A breaker's closing springs push on a latched lever, the cradle, which flies up when released and is pressed down again by the handle; 100,000 a year are needed, for 10,000 operations each. From its 4 mm pivot pin, in the latched position (x to load, z up), the springs' links push a 4 mm pin at (8.7, 19.5) with 300 N, upward and 31° toward the line side, and a latch 1.52 mm thick holds the cradle at 9° above the x axis, reaching in to 31.2 mm radius and relieved below to 32.8 mm. Released, it turns up 17.5° onto a 4 mm stop pin at (-7.3, -1); a 4 mm reset pin, circling at 25.1 mm about (14.2, -2), then meets it at (-4.8, 14.4) and has reached (2.0, 19.9) when it is latched again, all between links 2.5 mm apart.

Everything happens in one plane, so the cradle is a flat blank. At 2.28 mm it runs between the links with 0.1 mm a side.

The links' 300 N acts 17.6 mm from the pivot, so the latch must hold 300 x 17.6 / 31.7 = 167 N. This rests on 1 mm of overlap across the latch's 1.52 mm, about 110 MPa on a sliding edge. That is why the steel is 16MnCr5, case hardened after blanking and then plated.

The nose ends on an arc of 32.2 mm radius about the pivot. It gives the latch its 1 mm of hold and clears the relief below by 0.6 mm. The holding face is radial.

On the line side a straight horn touches the reset pin in both its given positions, so the pin slides along it while pressing the cradle down. A short tail lands on the stop pin when the cradle is up. Both pin holes are 4.1 mm.

The model, in FreeCAD:

```python
"""Cradle, in its latched position. The origin is the breaker's: the pivot pin, from which the brief measures, is at x = -28.2, z = 51."""

import math

import FreeCAD as App
import Part
from FreeCAD import Vector


def V(x, z):
    """A point of the side view, (x, z)."""
    return Vector(x, 0, z)


THICK = 2.28
LENGTH = 140
LEVER = V(-14, 49)
CRADLE = V(-28.2, 51)
STOP = V(-35.5, 50)
HANGER = V(-19.5, 70.5)
TRIPPED = -4
OFF = 16
LATCHED = 17.5
RESET_PIN = V(-17.8, 17.7)
NOSE_R = 32.2
NOSE_ANGLE = 9
PIN_D = 4
PLAY = 0.1


def turned(point, angle, about=V(0, 0)):
    return about + App.Rotation(Vector(0, 1, 0), angle).multVec(point - about)


def on_nose(radius, angle=NOSE_ANGLE):
    return CRADLE + turned(V(radius, 0), -angle)


def outline(*corners):
    """A face from corners: (point, radius), with radius 0 for a sharp corner."""
    rounds = []
    for i, (corner, radius) in enumerate(corners):
        if not radius:
            rounds.append((corner, None, corner))
            continue
        back = (corners[i - 1][0] - corner).normalize()
        ahead = (corners[(i + 1) % len(corners)][0] - corner).normalize()
        half = back.getAngle(ahead) / 2
        inward = (back + ahead).normalize()
        reach = radius / math.tan(half)
        middle = corner + inward * (radius / math.sin(half) - radius)
        rounds.append((corner + back * reach, middle, corner + ahead * reach))
    edges = []
    for i, (start, middle, end) in enumerate(rounds):
        edges.append(Part.LineSegment(rounds[i - 1][2], start).toShape())
        if middle is not None:
            edges.append(Part.Arc(start, middle, end).toShape())
    return Part.Face(Part.Wire(edges))


def slab(face, thickness):
    return face.translated(Vector(0, -thickness / 2, 0)).extrude(Vector(0, thickness, 0))


def disc(d, centre):
    return Part.makeCylinder(d / 2, 2 * LENGTH, centre - Vector(0, LENGTH, 0), Vector(0, 1, 0))


high, low = LEVER + turned(RESET_PIN, OFF), turned(LEVER + turned(RESET_PIN, TRIPPED), LATCHED, CRADLE)
along = (high - low).normalize()
horn = high + turned(along, 90) * (PIN_D / 2)  # the reset pin bears on this edge
tail = turned(STOP, LATCHED, CRADLE) + V(-1.6, PIN_D / 2)
x, z, top = CRADLE.x, CRADLE.z, HANGER.z + 4.5
horn_foot, horn_top = [horn + along * ((level - horn.z) / along.z) for level in (tail.z + 7, top)]

cradle = slab(outline(
    (horn_foot, 3),
    (horn_top, 4),
    (V(HANGER.x + 3.5, top), 4),
    (on_nose(NOSE_R - 3, 22), 3),
    (on_nose(NOSE_R - 3.5), 1.2),
    (on_nose(NOSE_R + 3), 0),
    (on_nose(NOSE_R + 3, 1), 0),
    (on_nose(NOSE_R - 7, 1), 2),
    (V(x + 22.3, z + 8.3), 3),
    (V(x + 4.4, z + 4.6), 1.5),
    (V(x + 4.4, z - 4.4), 4.2),
    (V(x - 4.4, z - 4.4), 4.2),
    (V(x - 4.4, tail.z), 1.2),
    (tail, 1),
    (tail + V(0, 2.5), 1),
), THICK)
cradle = cradle.common(disc(2 * NOSE_R, CRADLE))
for centre in (CRADLE, HANGER):
    cradle = cradle.cut(disc(PIN_D + PLAY, centre))

result = cradle.removeSplitter()
Part.show(result)
```
